In each rotor hub of an electric aircraft, two copper discs share out the battery's current, at up to 101 V. They are 68 mm across and 2 mm thick, with 10 mm between them; plus is the lower one. Design the insulator that keeps the poles apart. Eight a year.

Origin: centre of the plus disc's top face. Minus leads rise through the plus disc: one of 13 mm at (9, 0) in a 16 mm hole, and four of 6.5 mm in 9.5 mm holes at (9.9, 19.8) and every 90° from there. The 13 mm lead ends in a bare copper terminal of the same thickness, which hangs 30 mm down from the minus disc; a like one hangs from the plus disc at (−9, 0). Four plus leads are soldered from below into 4.5 mm holes in the plus disc, at (19.8, 9.9) and every 90° from there. The plus terminal's M6 screw sits on the plus disc at (−9, 0), with a 10.5 mm head. Its key comes from above, through a 13.5 mm hole in the minus disc. Each disc has two round-ended ears on the X axis, 12 mm wide, that reach 44 mm out. Posts stand on the plus disc's ears, 38 mm out, and are 8 mm across flats. Thin leads rise beside the discs, no nearer than 35 mm to the centre.

The hub vibrates, and a dropped tool or a chafed lead mustn't cause a short.

Every place where one pole passes the other needs a sleeve, so I join six sleeves with one plate. Nothing can then be left out or work loose singly. Tubes at six places, three lengths and close pitch suit powder printing in PA12, which insulates and needs no tool for eight pieces.

The plate is 2 mm thick. It lies on the plus disc and covers it against dropped tools. It is glued down, after the plus leads are soldered and dressed flush: loose, it could rise 5 mm and lift its lip and short sleeves clear of the copper's edges.

A round plate that ends short of the posts, 64 mm across, would leave the disc's outer 2 mm, its ears and its edge bare, and a tool that leans on both discs would short the battery. So the plate follows the disc's whole outline, with 10 mm holes for the posts, and has a lip round the edge: 0.8 mm thick, with 0.2 mm of play, down to 1 mm below the disc. That makes it 70 mm across, without the ears. Thin leads may touch the lip, which keeps them off the plus disc.

Five sleeves line the minus leads' ways. Four run from 1 mm below the plus disc to 5 mm above it, so that a swaying lead never touches the copper's edge. Walls are 1 mm, with 0.25 mm of play inside and out. For the 13 mm way that is too short: below such a sleeve, 17 mm of the minus terminal would stay bare, 5 mm from the plus terminal, where a loose screw could bridge them. So this sleeve, which also rises 5 mm, ends 21 mm below the plus disc's top face, 1 mm past the terminal.

The sixth is the key's way. It starts on the plus disc, where the screw's head must bear on metal, and rises 13 mm, to stand 1 mm above the minus disc. A key inside it can't bridge the poles.

The part in FreeCAD (millimetres):

```python
"""Bus guard."""

import FreeCAD as App
import Part
from FreeCAD import Vector

BUS_D = 68
BUS_T = 2
BUS_POST_H = 10
BUS_POST_R, BUS_EAR_W, POST_HOLE = 38, 12, 10
GUARD_WALL = 1
GUARD_PLAY = 0.25
LIP_WALL, LIP_PLAY = 0.8, 0.2
TERMINAL_L = 30
TERMINAL_ACCESS = 10.5
MAIN_D = 13
BRANCH_D = 6.5
MAIN_AT, BRANCH_AT = 9, (21, 7)  # where they rise through the hub
SPAR_TURNS = [App.Rotation(Vector(0, 0, 1), 45 + 90 * k) for k in range(4)]


def bus_ways(pole):
    """Place and size of what passes through a distributor disc: the minus leads, and the key for the plus terminal's screw."""
    if pole > 0:
        return [(Vector(-MAIN_AT, 0, 0), TERMINAL_ACCESS)]
    return [(Vector(MAIN_AT, 0, 0), MAIN_D), *((turn.multVec(Vector(*BRANCH_AT, 0)), BRANCH_D) for turn in SPAR_TURNS)]


def disc_with_ears(out, high):
    """The plus disc and its ears, grown by out."""
    z = -BUS_T - 1
    x, r = BUS_POST_R, BUS_EAR_W / 2 + out
    slot = Part.Wire([
        Part.LineSegment(Vector(-x, -r, z), Vector(x, -r, z)).toShape(),
        Part.Arc(Vector(x, -r, z), Vector(x + r, 0, z), Vector(x, r, z)).toShape(),
        Part.LineSegment(Vector(x, r, z), Vector(-x, r, z)).toShape(),
        Part.Arc(Vector(-x, r, z), Vector(-x - r, 0, z), Vector(-x, -r, z)).toShape(),
    ])
    ears = Part.Face(slot).extrude(Vector(0, 0, high))
    disc = Part.makeCylinder(BUS_D / 2 + out, high, Vector(0, 0, z))
    return disc.fuse(ears).removeSplitter()


# lies on the plus disc and lines the ways through both discs
# plate and lip follow the plus disc and its ears
guard = disc_with_ears(LIP_PLAY + LIP_WALL, BUS_T + 3).cut(disc_with_ears(LIP_PLAY, BUS_T + 1))

# the posts stand on the copper
holes = [Part.makeCylinder(POST_HOLE / 2, BUS_T + 2, Vector(x, 0, -1)) for x in (BUS_POST_R, -BUS_POST_R)]

sleeves = []
for pole, rise in ((-1, 5), (1, BUS_POST_H + BUS_T + 1)):
    for at, d in bus_ways(pole):
        if pole > 0:
            drop = 0  # the key's way ends on the plus disc
        else:
            drop = TERMINAL_L - BUS_POST_H + 1 if d == MAIN_D else BUS_T + 1  # the longest sleeve covers the minus terminal to its end
        sleeves.append(Part.makeCylinder(d / 2 + GUARD_PLAY + GUARD_WALL, drop + rise, at + Vector(0, 0, -drop)))
        holes.append(Part.makeCylinder(d / 2 + GUARD_PLAY, drop + rise + 2, at + Vector(0, 0, -drop - 1)))

guard = guard.multiFuse(sleeves).removeSplitter()
guard = guard.cut(holes).removeSplitter()

result = guard
Part.show(result)
```
